Coolant must be kept out where a motor's power socket sits on a flat machined seat, held by two M2 screws with metal stops that fix the gap at 1.2 mm. From the socket's centre, the gasket has 30.8 x 17.2 mm inside a plastic rim with 3.6 mm corners; the rim is open for 20 mm at the rear, where the socket's edge lies at 9.5 and bulges to 10.2 over the middle 12 mm. It must leave free a 16.3 x 3.5 window at 6 rearward, the 3.4 mm stops at (-11.1, 3.75) and (11.1, -3.75), and an earth strip 3.6 wide from a 5.1 washer at (10.4, 3.4) to (2.5, -4.5), for 20,000 motors a year.

With the gap fixed, thickness sets the sealing pressure. A 1.5 mm sheet closed to 1.2 mm is squeezed by 20%. I use nitrile because it stands oil and coolant, in a soft grade of 50 Shore A, since two M2 screws have to close it.

The part is flat and has one thickness, so a steel-rule die cuts it from sheet without a mould.

One large opening covers the window, the earth strip and the space between them, where rubber would seal nothing. Between window and washer it is widened by a further cut of 4 x 3.5 mm centred at (8.4, 4.25). Without it a small tongue would remain there, on a neck of only 0.3 mm, and might tear off, and a loose piece could get under the earth strip. That leaves 2.4 mm of land behind the cut. Around both stops the rubber stays closed, with 0.1 mm of room. The outline stands 0.2 mm off the rim. At the rear it runs through the rim's opening to the socket's edge, which gives at least 1.75 mm of land behind the window where 0.65 mm would be left inside a closed rim. The land between the window and the stop beside it is about as narrow, at 1.7 mm.

CAD program (OpenSCAD, mm):

```openscad
// Power gasket. Open over the window and the earth terminal, and closed round both screws.

$fn = 96;

PHASE_Z = 37.2;
PHASE_PITCH = 6.4;
WINDOW_W = 3.5;
SHEET_T = 1.5;
SHEET_PLAY = 0.2;
RIM_T = 0.9;
RIM_OPEN = 20;
POWER_Y = 31.2;
BASE_W = 32.6;
BASE_L = 19;
BASE_R = 4.5;
BULGE_W = 12;
BULGE_H = 0.7;
LUG_X = 11.1;
LUG_Y = 3.75;
BUSH_D = 3.4;
BLOCK_Y = -2;
CONTACT_PITCH = 5;
EARTH_AT = [10.4, 3.4];
TERMINAL_W = 3.6;
LOCK_WASHER = [5.1, 2.6, 0.6];  // DIN 127 M2.5
JOIN_AT = [8.4, 4.25];  // opens the gasket between window and washer, where a thin tongue would be left
JOIN_SIZE = [4, 3.5];

LUG_SCREWS = [[-LUG_X, LUG_Y], [LUG_X, -LUG_Y]];
TAILS = [for (k = [1, 0, -1]) [k * PHASE_PITCH, PHASE_Z - POWER_Y]];  // W, V, U
EARTH_PIN = [CONTACT_PITCH / 2, BLOCK_Y - CONTACT_PITCH / 2];

module rounded_rectangle(w, l, r) {
    offset(r = r)
        square([w - 2 * r, l - 2 * r], center = true);
}

// The power socket's outline on the frame, with a shallow bulge at the rear.
module socket_foot() {
    bulge_r = (pow(BULGE_W / 2, 2) + pow(BULGE_H, 2)) / (2 * BULGE_H);
    rounded_rectangle(BASE_W, BASE_L, BASE_R);
    intersection() {
        translate([0, BASE_L / 2 + BULGE_H - bulge_r])
            circle(r = bulge_r, $fn = 720);
        translate([-BULGE_W / 2, 0])
            square([BULGE_W, BASE_L]);
    }
}

// Inside the power socket's rim, which is open behind the window.
module gasket_room(play = 0) {
    inset = RIM_T + play;
    rounded_rectangle(BASE_W - 2 * inset, BASE_L - 2 * inset, BASE_R - inset);
    translate([-RIM_OPEN / 2 + play, 0])
        square([RIM_OPEN - 2 * play, BASE_L]);
}

// The earth terminal, from its screw to its receptacle.
module earth_outline(play = 0) {
    translate(EARTH_AT)
        circle(r = LOCK_WASHER[0] / 2 + play);
    hull()
        for (p = [EARTH_AT, EARTH_PIN])
            translate(p)
                circle(r = TERMINAL_W / 2 + play);
}

front = EARTH_PIN[1] - TERMINAL_W / 2 - SHEET_PLAY;
rear = TAILS[1][1];

linear_extrude(height = SHEET_T)
    difference() {
        intersection() {
            socket_foot();
            gasket_room(SHEET_PLAY);
        }
        hull()
            for (p = TAILS)
                translate(p)
                    circle(d = WINDOW_W);
        translate([0, (front + rear) / 2])
            rounded_rectangle(2 * PHASE_PITCH + 1, rear - front, 1);
        earth_outline(SHEET_PLAY);
        translate(JOIN_AT)
            square(JOIN_SIZE, center = true);
        for (p = LUG_SCREWS)
            translate(p)
                circle(r = BUSH_D / 2 + 0.1);
    }
```
